Two of the four rotors of a small indoor quadcopter turn anticlockwise, seen from above, and this is their propeller; 60,000 are needed a year. It goes by hand onto a plain motor shaft, 1.0 mm across, that stands 6.5 mm above the motor's face, and it must not rub on that face, nor on the bearing boss, 3 mm across, that stands 0.4 mm proud of it. Each hovers at about 32 g of thrust near 17,000 rpm and gives up to 0.85 N, with 5.5 mN·m of torque; a guard rail stands 41.5 mm from the axis, 3.8 to 8.2 mm above the motor's face, and may be pushed inward by a bump, when the blades should bend before they splinter.

The blades should bend when they strike something, so the propeller is clarified PP, moulded in a polished mould. Two blades sweep 75 mm, which leaves 4 mm to the rail. Near the tips they run 5 to 6 mm above the motor's face, behind the rail.

Seen from above, the blade is widest, 9.9 mm, at 13 mm radius and falls to 4.5 mm at the tip. The blade's slope falls from about 20° to 11° over the same length, because the tip moves faster. Thickness goes from 1.4 mm at the root to 0.72 mm near the tip, with a rounded nose and a 0.2 mm trailing edge. The thrust is an estimate, still to be tested.

The hub is 5.8 mm across. Its bore is 5.5 mm deep, so the 6.5 mm shaft bottoms and leaves 1 mm above the motor's face, and 0.6 mm above its boss. Three flats, 0.07 mm tight, centre and grip the shaft and give way without splitting the hub.

CAD program (CadQuery, mm):

```python
"""Propeller CCW. Heights count from the hub's underside, 1 mm above the motor's face."""

import math
import cadquery as cq

SLIP = 0.1
SHAFT_D, SHAFT_OUT = 1.0, 6.5
HUB_D, HUB_H, HUB_GAP, HUB_FLATS = 5.8, 7.8, 1.0, 0.93
BLADE = [(1.6, 1.5, -1.5, 4.6, 1.5, 1.4), (5.5, 2.9, -3.9, 4.9, 3.0, 1.2), (9.5, 3.7, -6.0, 5.0, 3.9, 1.05), (13, 3.6, -6.3, 5.0, 3.6, 0.95),
         (17, 3.4, -5.3, 5.0, 2.8, 0.9), (21, 3.2, -3.9, 5.0, 2.1, 0.85), (28, 2.8, -2.2, 5.0, 1.3, 0.75), (33, 2.5, -2.0, 5.0, 1.0, 0.72), (37.4, 2.3, -2.2, 5.0, 0.9, 0.72)]
NOSE_SHARE, TAIL_SHARE, TRAILING_T = 0.2, 0.4, 0.2


def peg(d, z0, z1, lean):
    """A round boss or core pin of diameter d at z0."""
    tip = d / 2 - abs(z1 - z0) * math.tan(math.radians(lean))
    return (
        cq.Workplane("XZ")
        .polyline([(0, z0), (d / 2, z0), (tip, z1), (0, z1)])
        .close()
        .revolve(360, (0, 0, 0), (0, 1, 0))
    )


def camber_line(r, lead, trail, high, drop, hand):
    """Five points of the middle of the blade at radius r, from the leading to the trailing edge."""
    return [cq.Vector(r, hand * (lead + (trail - lead) * f), high - drop * f + 0.14 * (lead - trail) * f * (1 - f)) for f in (0, 0.25, 0.5, 0.75, 1)]


def aerofoil(row, hand):
    """One section of the blade on its camber line: an elliptic nose, and a tail that tapers to a thin edge."""
    middle, thick = cq.Edge.makeSpline(camber_line(*row[:-1], hand)), row[-1]
    stations = [f * (1 - TRAILING_T / 2 / middle.Length()) for f in (0.012, 0.05, 0.12, 0.25, 0.5, 0.7, 0.85, 1)]
    noses = [math.sqrt(1 - max(0, 1 - f / NOSE_SHARE) ** 2) for f in stations]
    tails = [max(0, 1 - (stations[-1] - f) / TAIL_SHARE) ** 2 for f in stations]
    halves = [(thick * nose - (thick - TRAILING_T) * tail) / 2 for nose, tail in zip(noses, tails)]
    upper, lower = (
        [middle.positionAt(f) + middle.tangentAt(f).cross(cq.Vector(way * hand, 0, 0)) * half for f, half in zip(stations, halves)]
        for way in (1, -1)
    )
    return cq.Wire.assembleEdges([
        cq.Edge.makeSpline(upper),
        cq.Edge.makeThreePointArc(upper[-1], middle.positionAt(1), lower[-1]),
        cq.Edge.makeSpline(lower[::-1]),
        cq.Edge.makeThreePointArc(lower[0], middle.positionAt(0), upper[0]),
    ])


hand = 1

sections = [aerofoil(row, hand) for row in BLADE]
blade = cq.Workplane(obj=cq.Solid.makeLoft(sections))

hub = (
    cq.Workplane("XZ")
    .polyline([(0, HUB_H), (0, 0), (HUB_D / 2 - 0.35, 0), (HUB_D / 2, 2.2), (HUB_D / 2, 5)])
    .spline([(HUB_D / 2 - 0.8, HUB_H - 0.75), (0, HUB_H)], tangents=[(0, 1), (-1, 0)], includeCurrent=True)
    .close()
    .revolve(360, (0, 0, 0), (0, 1, 0))
)

# The 1 mm shaft bottoms in a bore with three flats, 0.07 tight, which centre and grip it and give way without splitting the hub
bore_depth = SHAFT_OUT - HUB_GAP
bore = (
    cq.Workplane("XY")
    .circle(SHAFT_D / 2 + SLIP)
    .extrude(bore_depth)
    .intersect(cq.Workplane("XY").polygon(3, 2 * HUB_FLATS).extrude(bore_depth))
)

result = (
    hub.union(blade)
    .union(blade.rotate((0, 0, 0), (0, 0, 1), 180))
    .cut(bore)
    .cut(peg(SHAFT_D + 0.6, 0, 0.45, 40))
)
```
